When a golfer leans on the handle, a trolley tips back until a small roller behind the axle meets the ground. Design that roller.

- It turns on a fixed 6 mm rivet, whose axis is the datum.
- It runs between two sheet-metal sides 60 mm apart.
- Around it, the hood leaves 39.5 mm above the axis, 38 mm ahead and 36.9 mm at the rear.
- Load: 490 N from the ground, for short moments, while rolling at walking pace.
- It must not dig into turf, so it should use most of the width.
- Wet grass, mud and grit, with no lubrication.
- Quantity: 3,000 a year.

Glass-filled polypropylene takes up hardly any water, so the bore keeps its fit, and it runs on a steel bolt without grease. The roller is moulded in one piece, parted through a 3 mm web at its middle, so both halves draw off freely.

The rim is 66 mm across and 56 mm wide, which leaves 2 mm to each side. It is 3.6 mm thick at the web and thins toward the ends with one degree of draft. Six ribs, 2.2 mm thick, tie it to the hub on each side and stop 6 mm inside the rim's ends. The hub runs out to 59 mm, so the narrow hub ends rub on the sides and the rim does not.

A rim 72 mm across would clear the rear of the hood by only 0.9 mm. Rolling forward, the roller carries mud and grit up into that gap, which can jam it. At 66 mm across, the rim leaves 3.9 mm; for that, the trolley tips about 3 mm further before the roller meets the ground.

The bore is 6.2 mm at the middle and widens outward, so that the two core pins release. The price is that the load reaches the bolt near its middle, where it bends it most. There, 490 N between sides whose mid-planes are 62.5 mm apart makes 7.7 N·m, or about 360 MPa at 6 mm across. Soft rivet steel yields at about 250 MPa, so a rivet would stay bent. The hood's designer is therefore asked for an M6 x 80 bolt of class 8.8, which yields at 640 MPa, in the rivet's place and in the same holes, with a lock nut run up only until it touches the side. It must be a bolt to ISO 4014, whose shank is plain for 62 mm: in a thread's core of 4.8 mm, the same load would make about 700 MPa.

CAD program (build123d, mm):

```python
"""Roller. The bolt's axis is z here, and z = 0 is the middle of the web."""

import math
from build123d import *

SIDES = (1, -1)  # left, right
DRAFT = 1
FINE_DRAFT = 0.6  # on the hub, the ribs and the bore
LEAD_IN = 0.5


def tan(degrees):
    return math.tan(math.radians(degrees))


ROLLER_D = 66  # leaves 3.9 to the rear of the hood, for mud and grit
ROLLER_W = 56
ROLLER_PIN = 6  # the plain shank of an M6 bolt, class 8.8
HOOD_T = 2.5
HOOD_W = 65


def half_section(*points):
    """The (radius, z) outline of a round piece."""
    with BuildSketch(Plane.XZ) as section:
        Polygon(*points, align=None)
    return section.sketch


def ring_wall(inner, outer, root, tip, draft=FINE_DRAFT):
    """The section of a moulded ring that stands on z = root and thins toward z = tip."""
    lean = abs(tip - root) * tan(draft)
    return half_section((inner, root), (outer, root), (outer - lean, tip), (inner + lean if inner else 0, tip))


def cored_hole(size, narrow, *mouths):
    """The room of a moulded hole: it has its size at z = narrow, and widens to each mouth."""
    with BuildPart() as hole:
        revolve(half_section((0, min(narrow, *mouths)), *[(size / 2 + abs(z - narrow) * tan(FINE_DRAFT), z) for z in sorted((narrow, *mouths))], (0, max(narrow, *mouths))))
    return hole.part


with BuildPart() as roller:
    Cylinder(ROLLER_D / 2 - 1, 3)
    for side in SIDES:
        revolve(ring_wall(ROLLER_D / 2 - 3.6, ROLLER_D / 2, 0, side * ROLLER_W / 2, DRAFT))
        revolve(ring_wall(0, 7, 0, side * (HOOD_W / 2 - HOOD_T - LEAD_IN)))
    with BuildSketch():
        with PolarLocations(ROLLER_D / 4 + 1.5, 6):
            Rectangle(ROLLER_D / 2 - 7, 2.2)
    extrude(amount=ROLLER_W / 2 - 6, both=True, taper=FINE_DRAFT)
    add(cored_hole(ROLLER_PIN + 0.2, 0, -HOOD_W / 2, HOOD_W / 2), mode=Mode.SUBTRACT)

result = roller.part
```
